- Holds a 7 inch touch screen in a sheet-steel panel from behind, and sets how far its foam gasket is squeezed.
- Datum: centre of the screen, z = 0 on the panel's inner face, positive into the cabinet; mm.
- The panel's opening is 192 wide and 120 high.
- The screen's body is 191 x 119. Its back must end at z = 28.8: the gasket under the bezel is then 2 thick instead of 3.
- The back has two M4 threads, 60 to the left and right of the centre.
- A plug, 24 wide, leaves the back between 37 and 47 below the centre and must stay free.
- The screen weighs 0.58 kg and is tapped with 1 N.
- Dry cabinet interior, out of sight.
- 300 a year, one per machine.

The gasket needs a fixed squeeze, whoever tightens the screws, so the strap is a U that stops on the panel. Its legs stand 28.8 mm above the inside of the web. When their ends touch the panel and the web touches the screen, the foam has gone from 3 to 2 mm.

The legs are 196 mm apart inside. They land on the panel 2 mm outside the opening and clear the screen's body by 2.5 mm a side.

At 40 mm wide, the web ends 20 mm below the centre, 17 mm short of the plug. Two 4.5 mm holes at ±60 mm take the M4 screws.

It is laser cut from 2 mm galvanised sheet and bent twice. The zinc is protection enough inside a dry cabinet, so it needs no paint.

CAD program (CadQuery, mm):

```python
"""Screen strap.

Here z = 0 is the outer face of the 1.2 mm panel, and z is negative into the cabinet:
the legs end on the panel's inner face at z = -1.2, and the screen's back is at z = -30.
"""

import cadquery as cq

SKIN = 1.2
PLATE = 2
CLEAR = {3: 3.4, 4: 4.5, 5: 5.5, 6: 6.6, 10: 11}
SCREEN_HOLE, SCREEN_DEPTH, STRAP_W, STRAP_SCREW = (192, 120), 32, 40, 60
GASKET_GAP = 2
STRAP_BACK = SCREEN_DEPTH - GASKET_GAP + PLATE

x, back = SCREEN_HOLE[0] / 2 + 2 * PLATE, -STRAP_BACK

inside = (
    cq.Workplane("XY", origin=(0, 0, back + PLATE))
    .rect(2 * (x - PLATE), STRAP_W)
    .extrude(STRAP_BACK - PLATE - SKIN)
    .edges("|Y and <Z")
    .fillet(PLATE)
)

strap = (
    cq.Workplane("XY", origin=(0, 0, back))
    .rect(2 * x, STRAP_W)
    .extrude(STRAP_BACK - SKIN)
    .edges("|Y and <Z")
    .fillet(2 * PLATE)
    .cut(inside)
    .faces("<Z")
    .workplane(origin=(0, 0, 0))
    .rarray(2 * STRAP_SCREW, 1, 2, 1)
    .hole(CLEAR[4])
)

result = strap
```
